A small sorbent cartridge, 2 g and 5.6 mm across, hangs from one port of a valve. Design the tube between them. Datum: the port's mouth and axis.

The port takes 1/16 in tube down to a flat floor 5 mm deep, and its nut stands 7 mm out. The cartridge's inlet is 9 mm deep, and its nut stands 4.5 mm out. The cartridge begins close to the valve and is 40 mm long. It carries a block, 13.5 x 9 mm and 5.5 mm thick, which begins 15 mm from its inlet end and stands with a corner toward the rod.

A fixed rod, 9.5 mm thick, crosses in front of the port at 35 degrees. About 38 mm out, its axis passes 5.6 mm beside the port's axis. The cartridge must clear it.

Buffers, methanol and acetonitrile flow through at up to 30 bar, and we want little volume in between. The cartridge is changed by hand. Build rate: 40 a year.

A straight tube fails. The cartridge's axis would pass 5.6 mm from the rod's, while their radii add up to 7.6 mm. So the tube has one bend, of 22 degrees, turned away from the rod. At the crossing that leaves about 7 mm between the rod and the cartridge's barrel.

The cartridge's block sets the angle. Its corner reaches 7.9 mm from the cartridge's axis and the rod takes 4.75 mm, 12.65 mm in all. A bend of 16 degrees would clear the barrel by 5 mm, but it puts the axes only 12.6 mm apart at the block, and the two would touch. At 22 degrees the axes are at least 14.7 mm apart there, which leaves about 2 mm.

The tube is 316 capillary, 1.6 mm outside with a 0.5 mm bore. It suits both fittings and the solvents. Over 31 mm it holds only 6 microlitres, and 30 bar is nothing for a 0.55 mm wall.

Each end must stay straight as far as its nut reaches. The valve leg is 15 mm for 12 mm of port and nut; the cartridge leg is 14 mm for 13.5 mm. The bend between them has a 5 mm radius, so the cartridge hangs close to the valve.

The stem carries 2 g easily, but a finger can bend it. I accept that for a piece so cheap to replace.

CAD program (CadQuery, mm):

```python
"""Cartridge stem. A soft capillary: it carries the cartridge's 2 g, and a finger bends it.

z = 0 is the port's floor, 5 mm inside its mouth; +z points out of the port.
"""

import math

import cadquery as cq

TUBE_D = 1.6
TUBE_BORE = 0.5
INLET_DEPTH = 9
STEM_L = (15, INLET_DEPTH + 5)
STEM_BEND = 22  # takes the cartridge's block clear of the rod
STEM_R = 5

BEND = math.radians(STEM_BEND)
STEM_END = (STEM_R * (1 - math.cos(BEND)), STEM_L[0] + STEM_R * math.sin(BEND))  # where the stem's bend ends (x, z)

path = (
    cq.Workplane("XZ")
    .moveTo(0, 0)
    .lineTo(0, STEM_L[0])
    .tangentArcPoint(STEM_END, relative=False)
    .lineTo(STEM_END[0] + STEM_L[1] * math.sin(BEND), STEM_END[1] + STEM_L[1] * math.cos(BEND))
)

result = cq.Workplane("XY").circle(TUBE_D / 2).circle(TUBE_BORE / 2).sweep(path)
```
